The mitre gears in a painting robot's wrist are greased and adjusted through an opening in the gearbox's slanted face. We need its lid, 20 a year.

Take the point of that face nearest the crossing of the gear axes as datum. The face runs from 57 mm above it to 76 mm below it along the slope, and 55 mm to each side. The opening is an oval, about 107 mm long and 76 mm wide, centred 9.5 mm below the datum. From its lower end a slot 5.2 mm wide, the way in for the tool's oil pipes, runs on to the face's lower edge; a rubber bung fills it, flush with the face. There are M5 threads in the gearbox 49 mm above and 69 mm below the datum, each 49 mm to left and right.

No force acts on the lid except knocks. It has to hold soft grease in and keep paint mist out, and should need no separate seal. It is painted outside and wiped with solvent. Fitters take it off to set the gears.

With only grease and mist to hold back, a flat lid on a machined face does the job without a gasket, provided that it stays flat. That is why it is 6 mm thick: the screws stand 118 mm apart one way and 98 mm the other.

It is laser-cut from aluminium 6061, as light as the gearbox deserves at the end of a long arm, and then drilled.

The outline matches the gearbox's face, 133 × 110 mm with 2 mm corners, so no ledge collects paint. Round the oval opening it bears on about 13 mm of metal at the ends and 17 mm at the sides. Only at the slot does it lie on rubber, and there the bung does the sealing.

Four plain 5.5 mm holes take M5 screws. With 16 mm screws, 10 mm of thread engages in the gearbox.

The model, in FreeCAD:

```python
"""Wrist cover. The origin is the crossing of the gear axes, 9.5 mm beneath the brief's datum; x runs down the slope, z out of the face."""

import FreeCAD as App
import Part
from FreeCAD import Vector

CLEAR = {3: 3.4, 4: 4.5, 5: 5.5, 6: 6.6, 8: 9, 10: 11, 12: 13.5, 16: 17.5, 20: 22}
WRIST_W = 110
MITRE = 9.5
MITRE_SPAN = (-57, 76)
MITRE_COVER = 6
MITRE_SCREWS = (49, (-49, 69))
Z = Vector(0, 0, 1)
SIDES = (1, -1)

MITRE_HOLES = [Vector(x, s * MITRE_SCREWS[0], MITRE) for x in MITRE_SCREWS[1] for s in SIDES]

cover = Part.makeBox(MITRE_SPAN[1] - MITRE_SPAN[0], WRIST_W, MITRE_COVER, Vector(MITRE_SPAN[0], -WRIST_W / 2, MITRE))
corners = [e for e in cover.Edges if abs(e.Vertexes[0].Z - e.Vertexes[1].Z) > 1e-4]
cover = cover.makeFillet(2, corners)
cover = cover.cut([Part.makeCylinder(CLEAR[5] / 2, MITRE_COVER, p, Z) for p in MITRE_HOLES])

result = cover
Part.show(result)
```
